This bracket joins the right-hand drive housing of a pool robot to the base, a handle leg, the rear fender and a sensor. Measure from the wheel axis and the housing's outer face. Four M6 screws on a 118 mm circle, at 45 degrees, hold it to that face round a 64 mm boss. The base lies 58.5 mm below the axis, with M6 screws 26.5 mm before and behind it, 17 mm outboard.

The 16 mm handle leg bears on the outside, with M6 bolts 87.8 mm behind and 46.3 above the axis, and 82.2 behind and 6.7 above. It brings 225 N, 235 mm up the leg from the upper bolt, pulling upward as the robot is hauled out over the pool's edge. The fender's underside is 25 mm above the axis, its M6 bolt 158.5 behind and 18 outboard. An M18 sensor looks outward (113.5 behind, 17 above); a spare seat faces rearward (24 inboard, 9 below, 168.5 behind). Keep the tail 40 mm off the floor, which is 83 mm below the axis. Chlorinated water; 200 a year.

All the neighbours meet near one upright plane, so a single folded plate can reach them. I laser cut it from 2.5 mm 5052, bend it and anodise it, since it is screwed to an aluminium housing in pool water.

The handle sets the load. The pull runs nearly along the leg while the robot is level, but the robot tips as it comes over the edge, so I take all of it square to the leg. The bolts are 40 mm apart, so the upper one takes 225 x 275/40 = 1,550 N. On 6 x 2.5 mm of plate that is 103 MPa of bearing pressure, which 5052-H32 stands.

Two flanges bend outward: a 106 mm long foot for the base and a 32 mm wide shelf for the fender. At the tail a third bends inward and gives the spare sensor seat a flat that faces rearward. The central hole is 68 mm, which leaves 2 mm round the housing's boss, so only the four screws locate the plate. The tail's lower edge rises to 60 mm above the floor, clear of ramps when the robot backs.

The part in CadQuery (millimetres):

```python
"""Right cheek, in the robot's coordinates: x runs to its left from the middle, y to the rear, z up from the floor.

The wheel axis lies at y = 142.5, z = 83, and the housing's outer face at x = -96.
"""

import math
import cadquery as cq

THICK = 2.5
AXLE_Y, AXLE_Z = 142.5, 83
CLAMP_Y = 263
CLAMP_Z = 362
HANDLE_TILT = 8
HANDLE_BOLTS = (235, 275)
FENDER_H = 20
FENDER_Y = 301
FENDER_Z = 118
GEAR_SIDE = 72
SIDE_BOLT_R = 59
SIDE_FLANGE = 24
BASE_Z = 22
CHEEK_SCREW_X = 113
CHEEK_SCREWS_Y = (116, 169)
SIDE_SENSOR = (256, 100)
REAR_SENSOR = (72, 74)
DECK = BASE_Z + THICK
CHEEK_X = GEAR_SIDE + SIDE_FLANGE
CHEEK_END, CHEEK_TAIL = 306, (60, 88)  # the tail clears a ramp of 21 degrees


def polar(radius, angle):
    return radius * math.cos(math.radians(angle)), radius * math.sin(math.radians(angle))


def ring(radius, count, start=45):
    return [polar(radius, start + 360 * k / count) for k in range(count)]


def flange(hinge, up, along, width, length):
    """A bend with an inner radius of THICK about the hinge, and a flat of that length toward up."""
    t, s = THICK, math.sqrt(0.5)
    return (
        cq.Workplane(cq.Plane(origin=hinge, xDir=up, normal=along))
        .moveTo(-2 * t, 0)
        .threePointArc((-2 * t * s, 2 * t * s), (0, 2 * t))
        .lineTo(length, 2 * t)
        .lineTo(length, t)
        .lineTo(0, t)
        .threePointArc((-t * s, t * s), (-t, 0))
        .close()
        .extrude(width)
    )


FENDER_BOLT_X = CHEEK_X + 18
SIDE_BOLTS = [(AXLE_Y + u, AXLE_Z + v) for u, v in ring(SIDE_BOLT_R, 4)]
HANDLE_SEATS = [
    (CLAMP_Y - z * math.sin(math.radians(HANDLE_TILT)), CLAMP_Z - z * math.cos(math.radians(HANDLE_TILT)))
    for z in HANDLE_BOLTS
]

outer, sole, shelf = CHEEK_X + THICK, DECK + 2 * THICK, FENDER_Z - FENDER_H / 2 - 2 * THICK
front, heel, ledge, (low, high) = AXLE_Y - 53, AXLE_Y + 53, (FENDER_Y - 16, FENDER_Y + 16), CHEEK_TAIL

# y, z and corner radius
shape = [
    (front, sole, 0),
    (heel, sole, 0),
    (heel, sole + 10, 4),
    (240, low, 40),
    (CHEEK_END, low, 0),
    (CHEEK_END, high, 0),
    (CHEEK_END - 6, high, 1.5),
    (CHEEK_END - 6, high + 4, 1.5),
    (ledge[1], high + 6, 3),
    (ledge[1], shelf, 0),
    (ledge[0], shelf, 0),
    (ledge[0], shelf - 5, 1.5),
    (ledge[0] - 4, shelf - 5, 1.5),
    (ledge[0] - 4, 114, 4),
    (243, 141, 8),
    (front, 136, 11),
]

left = (
    cq.Workplane("YZ", origin=(CHEEK_X, 0, 0))
    .polyline([(y, z) for y, z, _ in shape])
    .close()
    .extrude(THICK)
)
for y, z, r in shape:
    if r:
        corner = cq.selectors.NearestToPointSelector((CHEEK_X + THICK / 2, y, z))
        left = left.edges("|X").edges(corner).fillet(r)

sole_flange = flange((outer + THICK, front, sole), (1, 0, 0), (0, 1, 0), heel - front, 23)
shelf_flange = flange((outer + THICK, ledge[1], shelf), (1, 0, 0), (0, -1, 0), ledge[1] - ledge[0], 23)
rear_flange = flange((CHEEK_X - THICK, CHEEK_END, high), (-1, 0, 0), (0, 0, -1), high - low, 38)

left = (
    left.union(sole_flange.edges("|Z").fillet(3))
    .union(shelf_flange.edges("|Z").fillet(3))
    .union(rear_flange.edges("|Y").fillet(6))
)

left = (
    left.copyWorkplane(cq.Workplane("YZ", origin=(CHEEK_X, 0, 0)))
    .pushPoints(SIDE_BOLTS + HANDLE_SEATS)
    .circle(6.6 / 2)
    .cutBlind(THICK)
    .pushPoints([(AXLE_Y, AXLE_Z)])
    .circle(68 / 2)
    .cutBlind(THICK)
    .pushPoints([SIDE_SENSOR])
    .circle(18.5 / 2)
    .cutBlind(THICK)
    .copyWorkplane(cq.Workplane("XY", origin=(0, 0, DECK)))
    .pushPoints([(CHEEK_SCREW_X, y) for y in CHEEK_SCREWS_Y])
    .circle(7 / 2)
    .cutBlind(THICK)
    .copyWorkplane(cq.Workplane("XY", origin=(0, 0, shelf + THICK)))
    .pushPoints([(FENDER_BOLT_X, FENDER_Y)])
    .circle(7 / 2)
    .cutBlind(THICK)
    .copyWorkplane(cq.Workplane("XZ", origin=(0, CHEEK_END + 2 * THICK, 0)))
    .pushPoints([REAR_SENSOR])
    .circle(18.5 / 2)
    .cutBlind(THICK)
)

result = left.mirror("YZ")
```
